At the end of a climbing robot's forearm, a servo turns the wrist about the forearm's own axis through bevel gears. The housing holds both. Datum: x along the forearm from the servo's axis, which points along z.

- Four 6.35 mm square bars at y ±19, z ±16 end at x -12, each cross-tapped M3 from the side at x -18.5. A battery ends at x -38.5.
- Servo case: 28.5 mm wide, x -35.3 to 11.3, z -15.2 to 18.8. M2.5 threads in both sides at (x -8, z 7.8) and (x -32, z -4.2). Plugs enter low on both sides at x -5.
- Its pinion, 41.4 mm across, turns above z 19.
- The wrist's shaft runs in two bearings, 17 x 26 x 5, starting at x 14.2 and 21.2. The inner one, and the shaft's end cap, go in from behind.
- A gear ring on the shaft turns between radii 18.1 and 25.7, from x 14.8 outward. Keep fingers out.
- Load: 50 N sideways at x 70.

The bearings sit close together, so they see far more than the 50 N: the outer one takes 50 × 53.3 / 7 = 381 N. Over a seat 26 mm across and 4.5 mm wide behind its lead-in that is 3.3 MPa, which ABS carries. The housing is therefore one filament print, standing upright so that both seats come out round and in line.

The seats are 26.1 mm, for bonding with epoxy, and a 2 mm rib between them takes the thrust. A 27 mm bore from the rear, through the servo's pocket, lets in the inner bearing and the cap before the servo is fitted. The boss round the bearings is 35 mm across and fits inside the gear ring with 0.6 mm to spare. A thin skirt, from 26.7 mm radius, covers the ring's teeth, except where the pinion's recess, 44 mm across, cuts through it. The pinion itself fills that opening and leaves a gap of less than 4 mm, too narrow for a fingertip to reach the ring. But the pinion's own teeth stand bare, almost 4 mm above the housing's top, and can pinch a finger against the skirt's cut edge. So the part as drawn does not yet keep fingers out: a printed cap over the pinion, screwed to the housing's top, must be added.

The body is 50 by 44 mm. Each bar goes 26 mm into a square socket with 0.15 mm of play a side, and is held by its cross screw. The servo drops in from the pinion's side. A window below uncovers its plugs, and pockets in both sides save weight.

The part in build123d (millimetres):

```python
"""Wrist housing. Here x counts from the elbow, so the servo's axis, the brief's datum, stands at x 217; y and z are as in the brief."""

from build123d import *

CLEAR = {2: 2.4, 2.2: 2.5, 2.5: 2.9, 3: 3.4, 4: 4.5, 8: 9}
COUNTERBORE = {2: 4.6, 2.5: 5.4, 3: 6.4}
PRINT_FIT = 0.15
BOND_GAP = 0.1
LEAD_IN = 0.5
SMALL_W = 28.5
SMALL_TAIL = 35.25
SMALL_D = 34
SMALL_SIDE_X, SMALL_SIDE_Z = (-8, -32), 6
SMALL_HORN_FACE = 19
SMALL_SOCKET = -5
BAR, BAR_L, BAR_START, BAR_Y, BAR_Z = 6.35, 150, 55, 19, 16
BAR_END = BAR_START + BAR_L
CROSS_SCREW_X = 198.5
COLLAR_H = 44
CROSS_SEAT = 25  # the cross screws bear this far from the centre line
MODULE = 1.5
PINION_TEETH = 26
PINION_X = 217
PINION_HUB = 20.8
HOUSING_START, HOUSING_END, HOUSING_W, HOUSING_R, HOUSING_SKIN = 179, 231, 2 * CROSS_SEAT, 4, 2
ROLL_BEARING = (17, 26, 5)  # two 6803
ROLL_BEARING_X, ROLL_RIB, ROLL_BOSS_D = 231.2, 2, 35
ROLL_BOSS_END = ROLL_BEARING_X + 2 * ROLL_BEARING[2] + ROLL_RIB
GUARD_IN, GUARD_OUT, GUARD_START, GUARD_END = 26.7, 28.4, 222, 243  # a skirt round the gear ring
CARRIER_T = 3.5
CAP_T = 2.5
ON = (Align.CENTER, Align.CENTER, Align.MIN)
UNDER = (Align.CENTER, Align.CENTER, Align.MAX)
SIDES = (-1, 1)


def spot(x, y, z, out=(0, 0, 1), along=None):
    return Location(Plane((x, y, z), x_dir=along, z_dir=out))


def raised(spots, by):
    return [s * Pos(0, 0, by) for s in spots]


def carried(frame, spots):
    return [frame * s for s in spots]


def holes(spots, d, depth):
    with Locations(*spots):
        Cylinder(d / 2, depth, align=UNDER, mode=Mode.SUBTRACT)


def lead_ins(spots, d, size=LEAD_IN):
    with Locations(*spots):
        Cone(d / 2, d / 2 + size, size, align=UNDER, mode=Mode.SUBTRACT)


def block(x, y, z, mode=Mode.ADD):
    """A box between the limits given along each axis."""
    with Locations((sum(x) / 2, sum(y) / 2, sum(z) / 2)):
        Box(abs(x[1] - x[0]), abs(y[1] - y[0]), abs(z[1] - z[0]), mode=mode)


def about(size, centre=0):
    return centre - size / 2, centre + size / 2


SMALL_SIDE_SPOTS = [spot(x, s * SMALL_W / 2, t * SMALL_SIDE_Z, (0, s, 0)) for x, t in (*zip(SMALL_SIDE_X, (1, -1)), *zip(SMALL_SIDE_X, (-1, 1))) for s in SIDES]
FOREARM_SERVO = Pos(PINION_X, 0, PINION_HUB - SMALL_HORN_FACE)
BAR_CORNERS = [(s * BAR_Y, t * BAR_Z) for t in SIDES for s in SIDES]
CROSS_SPOTS = [spot(CROSS_SCREW_X, s * CROSS_SEAT, t * BAR_Z, (0, s, 0)) for t in SIDES for s in SIDES]
HOUSING_SPOTS = carried(FOREARM_SERVO, raised(SMALL_SIDE_SPOTS[:4], CARRIER_T))


def bar_sockets(mouth, floor):
    """Four square sockets, each with a lead-in."""
    size, way = BAR + 2 * PRINT_FIT, 1 if floor > mouth else -1
    with BuildPart() as socket:
        with BuildSketch():
            Rectangle(size + 2 * LEAD_IN, size + 2 * LEAD_IN)
        extrude(amount=LEAD_IN, taper=45)
        Box(size, size, abs(floor - mouth), align=ON)
    with Locations(*[spot(mouth, y, z, (way, 0, 0), (0, 1, 0)) for y, z in BAR_CORNERS]):
        add(socket.part, mode=Mode.SUBTRACT)


servo_z, pocket_end = FOREARM_SERVO.position.Z, ROLL_BEARING_X - CAP_T - 0.3
top, seat, width = COLLAR_H / 2, ROLL_BEARING[1] + BOND_GAP, ROLL_BEARING[2]
with BuildPart() as housing:
    with BuildSketch(Plane.YZ.offset(HOUSING_START)):
        RectangleRounded(HOUSING_W, COLLAR_H, HOUSING_R)
    extrude(amount=HOUSING_END - HOUSING_START)
    chamfer(housing.edges().group_by(Axis.X)[-1], 2)
    with BuildSketch():  # bearing boss and skirt
        Polygon((GUARD_START, 0), (ROLL_BOSS_END, 0), (ROLL_BOSS_END, ROLL_BOSS_D / 2), (HOUSING_END, ROLL_BOSS_D / 2), (HOUSING_END, GUARD_IN), (GUARD_END, GUARD_IN), (GUARD_END, GUARD_OUT),
                (HOUSING_END - 1, GUARD_OUT), (GUARD_START, COLLAR_H / 2 - 1), align=None)
    revolve(axis=Axis.X)
    block((PINION_X - SMALL_TAIL - PRINT_FIT, pocket_end), about(SMALL_W + 2 * PRINT_FIT), (servo_z - SMALL_D / 2, GUARD_OUT), Mode.SUBTRACT)
    holes([spot(PINION_X, 0, GUARD_OUT)], MODULE * PINION_TEETH + 5, GUARD_OUT - PINION_HUB + 2.3)  # recess round the pinion
    block(about(14, PINION_X + SMALL_SOCKET), about(HOUSING_W - 2 * HOUSING_R), (-top, servo_z - SMALL_D / 2 + 6), Mode.SUBTRACT)  # window over both of the servo's sockets
    bar_sockets(HOUSING_START, BAR_END + 0.3)
    holes([spot(HOUSING_START, 0, 0, (-1, 0, 0))], ROLL_BEARING[1] + 1, pocket_end - HOUSING_START)  # way in for the inner bearing and the cap
    holes([spot(pocket_end, 0, 0, (-1, 0, 0))], seat, ROLL_BEARING_X + width - pocket_end)
    holes([spot(ROLL_BOSS_END, 0, 0, (1, 0, 0))], seat, width)
    holes([spot(ROLL_BOSS_END, 0, 0, (1, 0, 0))], ROLL_BEARING[1] - 2.4, 2 * width)
    lead_ins([spot(pocket_end, 0, 0, (-1, 0, 0)), spot(ROLL_BOSS_END, 0, 0, (1, 0, 0))], seat)
    holes(CROSS_SPOTS, CLEAR[3], CROSS_SEAT - BAR_Y)
    wall, skin = SMALL_W / 2 + CARRIER_T, HOUSING_W / 2 - HOUSING_SKIN
    with BuildSketch():  # a pocket in each side, with a pitched roof that prints unsupported
        for s in SIDES:
            Polygon(*[(HOUSING_START, s * wall), (GUARD_START - 4, s * wall), (GUARD_START, s * (wall + skin) / 2), (GUARD_START - 4, s * skin), (HOUSING_START, s * skin)][::s], align=None)
    extrude(amount=BAR_Z - BAR / 2 - HOUSING_SKIN, both=True, mode=Mode.SUBTRACT)
    holes(HOUSING_SPOTS, CLEAR[2.5], CARRIER_T)
    holes(raised(HOUSING_SPOTS, 8), COUNTERBORE[2.5], 8)

result = housing.part
```
